Each bay of a hen's nesting box needs its own cover, pressed on by hand without tools. Datum: bay's middle, front top corner of the side panels, z up.

- Panels: 15 mm thick, centred at x = ±140, 310 mm deep, tops rising 15° rearward. A wall stands behind them.
- Pegs reach 7 mm inward from the panels' faces, at y = 18, z = -12.2 and y = 290, z = 60.7. They are 6 mm thick, round above and square below, with a 10.4 mm half collar above the last 3 mm.
- Identical covers at 280 mm pitch share the panels' tops; dirt must not fall through the seam.
- The doorstep lies at z = -325; keep 270 mm of entrance above it. Its rear edge is at y = -10.5, and drips should fall behind that.
- Height: up to z = 185.
- A 50 N hen may land on top.
- Sun, frost to -20 °C, heat to 45 °C.
- 60,000 a year.

Hand fitting and a light load suit snaps, so the roof is one injection moulding in UV-stabilised impact polypropylene, 2 mm thick.

Four ears, 2.3 mm thick, fork over the pegs. Their 4.5 mm throats make each barb catch by 0.75 mm under the peg's square lower half. Slits reaching 15 mm above the peg's axis lengthen the arms, so the strain is about 1.5 x 3.85 x 0.75 / 18.4² = 1.3%. Between the slits, a prop stands on the peg and helps carry the hen. Bevels on their outer faces lead the ears in beside the panels.

The right flange lies on its panel. The left one is 2.3 mm higher and laps the neighbour's 2 mm flange with 0.3 mm to spare, which covers the seam.

The top climbs in three bands with two 13 mm steps. The scalloped skirt ends at z = -13 and y = -6, so it drips behind the doorstep's edge and leaves 312 mm of entrance, or 305 mm under the front ears.

CAD program (FreeCAD, mm):

```python
"""Roof."""

import FreeCAD as App
import Part
from FreeCAD import Vector
from math import cos, radians, tan

PITCH = 280
DEPTH = 310
WALL, ROOT_R, PLAY, DRAFT, RIB_DRAFT = 2, 0.8, 0.3, 1, 0.5
SLOPE = 15  # of the panels' tops
PANEL_T = 15
PEG_YS = (18, 290)
PEG_DROP = 17
PEG_D = 6
TRAY_W = PITCH - PANEL_T - 2 * PLAY
ROOF_W, HOOD_W, HOOD_LEAN, HOOD_R = PITCH + PANEL_T, 263, 6, 3
EAVE_H, EAVE_R, SKIRT_Y, SKIRT_LEAN, LIP_Z = 26, 6, -5, 5, -6
STEPS, STEP_Y, STEP_PITCH, STEP_R, RISER_RUN, RISER_H, SHINGLE_SLOPE = 2, 98, 104, 4, 8, 13, 9
SCALLOPS, SCALLOP_H, CUSP = 5, 7, 0.27
PIP_Y, PIP_D, PIP_H = 155, 4, 0.8
EAR_W, EAR_T, EAR_TIP, EAR_R = 12.5, 2.3, 8, 2
EAR_BEVEL, EAR_BEVEL_H = 0.9, 3.5
EAR_PLAY, EAR_LIFT, EAR_THROAT, EAR_MOUTH, EAR_LAND = 0.5, 0.4, 4.5, 7.2, 1  # fork in the ear
PROP_W, SLIT_W, SLIT_H = 2, 1.4, 15  # between two slits a prop stands on the peg
LAP = WALL + PLAY  # the left flange lies so high over the panel
UNDER = -40  # the roof's solid forms start this far down
SIDES = (-1, 1)


def slope(degrees):
    return tan(radians(degrees))


def symmetric(*half):
    """The corners of an outline, from those of its right half."""
    return [*half, *[(-x, y) for x, y in reversed(half) if x]]


def prism(corners, run):
    """The outline through the corners, extruded along run."""
    return Part.Face(Part.makePolygon([*corners, corners[0]])).extrude(run)


def edges_along_x(shape):
    """The edges parallel to X, from the lowest up."""
    edges = [e for e in shape.Edges if abs(e.tangentAt(e.FirstParameter).x) > 0.999999]
    return sorted(edges, key=lambda e: e.CenterOfMass.z)


def tangent_arc(start, heading, end):
    """An arc from start to end that sets off along the unit vector heading."""
    chord = end - start
    toward = heading + chord / chord.Length
    middle = start + toward * (chord.Length**2 / 2 / toward.dot(chord))
    return Part.Arc(start, middle, end).toShape()


def peg_z(y):
    """Height of a peg's axis over the front corner of the panel's top."""
    return y * slope(SLOPE) - PEG_DROP


def skirt_y(z):
    return SKIRT_Y + z * slope(SKIRT_LEAN)


def shingle_z(y):
    """Height of the stepped top at y."""
    passed = sum(y > STEP_Y + step * STEP_PITCH for step in range(STEPS))
    return EAVE_H + (y - passed * RISER_RUN) * slope(SHINGLE_SLOPE) + passed * RISER_H


def along_roof(width, lean):
    """A prism that runs up the roof's slope, width across at the panels' tops, its sides leaning in."""
    outline = symmetric(*[(width / 2 - z * slope(lean), z) for z in (UNDER, -UNDER)])
    form = prism([Vector(x, -2 * DEPTH, z) for x, z in outline], Vector(0, 4 * DEPTH, 0))
    return form.rotated(Vector(0, 0, 0), Vector(1, 0, 0), SLOPE)


def hood(inset):
    """The solid form of the stepped middle of the roof, less inset on its top and walls."""
    rear = [(DEPTH - (z - DEPTH * slope(SLOPE)) * slope(2 * DRAFT), z) for z in (2 * UNDER, shingle_z(DEPTH))]
    ys = [STEP_Y + step * STEP_PITCH + run for step in range(STEPS) for run in (0, RISER_RUN)]
    front = [(skirt_y(z), z) for z in (shingle_z(SKIRT_Y), 2 * UNDER)]
    outline = [*rear, *[(y, shingle_z(y)) for y in reversed(ys)], *front]
    form = prism([Vector(-PITCH / 2, y, z) for y, z in outline], Vector(PITCH, 0, 0))
    form = form.makeFillet(EAVE_R, [edges_along_x(form)[2]])
    form = form.makeFillet(STEP_R, edges_along_x(form)[4:])  # the steps and the rear, above the eave
    if inset:
        end = min(form.Faces, key=lambda f: f.CenterOfMass.x)
        form = end.makeOffset2D(-inset).extrude(Vector(PITCH, 0, 0))
    form = form.common(along_roof(HOOD_W - 2 * inset, HOOD_LEAN))
    faces = sorted(form.Faces, key=lambda f: f.CenterOfMass.x)
    edges = []
    for wall in (faces[0], faces[-1]):
        edges += sorted(wall.Edges, key=lambda e: abs(e.CenterOfMass.x))[:-1]  # all but that of the base
    return form.makeFillet(HOOD_R - inset, edges)


def ledge(x0, x1, lift, back, rear):
    """The solid under one face of a flange: lift over the panel's top, turning down back behind the skirt's face."""
    top, back = lift / cos(radians(SLOPE)), back / cos(radians(SKIRT_LEAN))
    front = (skirt_y(top) + back) / (1 - slope(SLOPE) * slope(SKIRT_LEAN))
    outline = [(skirt_y(UNDER) + back, UNDER), (rear, UNDER), *[(y, top + y * slope(SLOPE)) for y in (rear, front)]]
    form = prism([Vector(x0, y, z) for y, z in outline], Vector(x1 - x0, 0, 0))
    return form.makeFillet(lift + ROOT_R, [edges_along_x(form)[2]])


def under_roof():
    """All that lies under the roof: its hollow, and the room below the flanges and the scallops."""
    start = end = Vector(-HOOD_W / 2, -PITCH, LIP_Z)
    heading = Vector(1, 0, 0)
    run = []
    stops = [(n + part, CUSP) for n in range(SCALLOPS) for part in (CUSP / 2, 1 - CUSP / 2)]
    for along, drop in [*stops, (SCALLOPS, 0)]:
        begin, end = end, Vector(along * HOOD_W / SCALLOPS - HOOD_W / 2, -PITCH, LIP_Z - drop * SCALLOP_H)
        arc = tangent_arc(begin, heading, end)
        heading = arc.tangentAt(arc.LastParameter)
        run.append(arc)
    rest = Part.makePolygon([
        end,
        Vector(PITCH, -PITCH, LIP_Z),
        Vector(PITCH, -PITCH, 2 * UNDER),
        Vector(-PITCH, -PITCH, 2 * UNDER),
        Vector(-PITCH, -PITCH, LIP_Z),
        start,
    ])
    return (
        Part.Face(Part.Wire([*run, *rest.Edges]))
        .extrude(Vector(0, 2 * PITCH, 0))
        .fuse(hood(WALL))
        .fuse(ledge(-PITCH, PITCH, 0, 2 * WALL + PLAY, 2 * DEPTH))
        .fuse(ledge(-PITCH, 2 * WALL - HOOD_W / 2, LAP, WALL, 2 * DEPTH))
    )


def ear_blank(side, y):
    """An ear before its fork is cut, bevelled toward the panel. The left ones reach up to the raised flange."""
    height = 2 * PEG_DROP - EAR_TIP
    tip = Vector(side * (TRAY_W - EAR_T) / 2, y, peg_z(y) - EAR_TIP)
    narrowing = 2 * (height + EAR_TIP) * slope(RIB_DRAFT)
    sections = []
    for z, less in ((0, narrowing), (height + EAR_TIP, 0)):
        dx, dy = (EAR_T - less) / 2, (EAR_W - less) / 2
        corners = [(-dx, -dy), (dx, -dy), (dx, dy), (-dx, dy), (-dx, -dy)]
        sections.append(Part.makePolygon([tip + Vector(cx, cy, z) for cx, cy in corners]))
    ear = Part.makeLoft(sections, True, True)
    ear = ear.makeFillet(EAR_R, edges_along_x(ear)[:2])
    above = Part.makeBox(
        2 * PITCH, 4 * DEPTH, 2 * PEG_DROP, Vector(-PITCH, -2 * DEPTH, WALL * (1 - side / 2))
    ).rotated(Vector(0, 0, 0), Vector(1, 0, 0), SLOPE)
    bevel = prism(
        [
            tip + Vector(-side * EAR_BEVEL, -EAR_W, -EAR_BEVEL_H),
            tip + Vector(2 * side * EAR_BEVEL, -EAR_W, -EAR_BEVEL_H),
            tip + Vector(2 * side * EAR_BEVEL, -EAR_W, 2 * EAR_BEVEL_H),
        ],
        Vector(0, 2 * EAR_W, 0),
    )
    return ear.cut(above).cut(bevel)


def slit(y):
    """A slit beside the prop, round at its top."""
    x, shoulder = -PITCH / 2, SLIT_H - SLIT_W / 2
    left, right = y - SLIT_W / 2, y + SLIT_W / 2
    sides = Part.makePolygon([
        Vector(x, left, shoulder),
        Vector(x, left, 0),
        Vector(x, right, 0),
        Vector(x, right, shoulder),
    ])
    end = Part.Arc(Vector(x, right, shoulder), Vector(x, y, SLIT_H), Vector(x, left, shoulder)).toShape()
    return Part.Face(Part.Wire([*sides.Edges, end])).extrude(Vector(PITCH, 0, 0))


seat, crown, barb = PEG_D / 2 + EAR_PLAY, EAR_LIFT - EAR_PLAY, -PEG_D / 2 - EAR_LIFT

# The left flange is higher and further forward: it laps the neighbour's right one
roof = (
    hood(0)
    .fuse(ledge(-PITCH, 4 * WALL - HOOD_W / 2, LAP + WALL, 0, DEPTH - PLAY))
    .fuse(ledge(HOOD_W / 2 - 4 * WALL, PITCH, WALL, WALL + PLAY, DEPTH - PLAY))
    .common(along_roof(ROOF_W, DRAFT))
    .cut(under_roof())
)

# Forked ears stand on the panels' pegs, and their barbs close under them
for side in SIDES:
    for y in PEG_YS:
        roof = roof.fuse(ear_blank(side, y))
throat = symmetric((EAR_MOUTH / 2, -EAR_TIP), (EAR_THROAT / 2, barb - EAR_LAND), (EAR_THROAT / 2, barb), (seat, barb), (seat, crown))
fork = prism([Vector(-PITCH / 2, y, z) for y, z in throat], Vector(PITCH, 0, 0))
fork = fork.fuse(Part.makeCylinder(seat, PITCH, Vector(PITCH / 2, 0, crown), Vector(-1, 0, 0)))
for s in SIDES:
    fork = fork.fuse(slit(s * (PROP_W + SLIT_W) / 2))
fork = fork.cut(Part.makeBox(PITCH, PROP_W, PEG_D, Vector(-PITCH / 2, -PROP_W / 2, 0)))
fork = fork.fuse(Part.makeCylinder(PEG_D / 2, PITCH, Vector(PITCH / 2, 0, 0), Vector(-1, 0, 0)))
fork = fork.removeSplitter()
for y in PEG_YS:
    roof = roof.cut(fork.translated(Vector(0, y, peg_z(y))))

# Pip in the middle; the gate itself lies on the rear wall
pip = Part.makeCone(
    PIP_D / 2 + WALL * slope(2 * DRAFT), PIP_D / 2, WALL, Vector(0, PIP_Y, shingle_z(PIP_Y) + PIP_H - WALL)
)

result = roof.fuse(pip).removeSplitter()
Part.show(result)
```
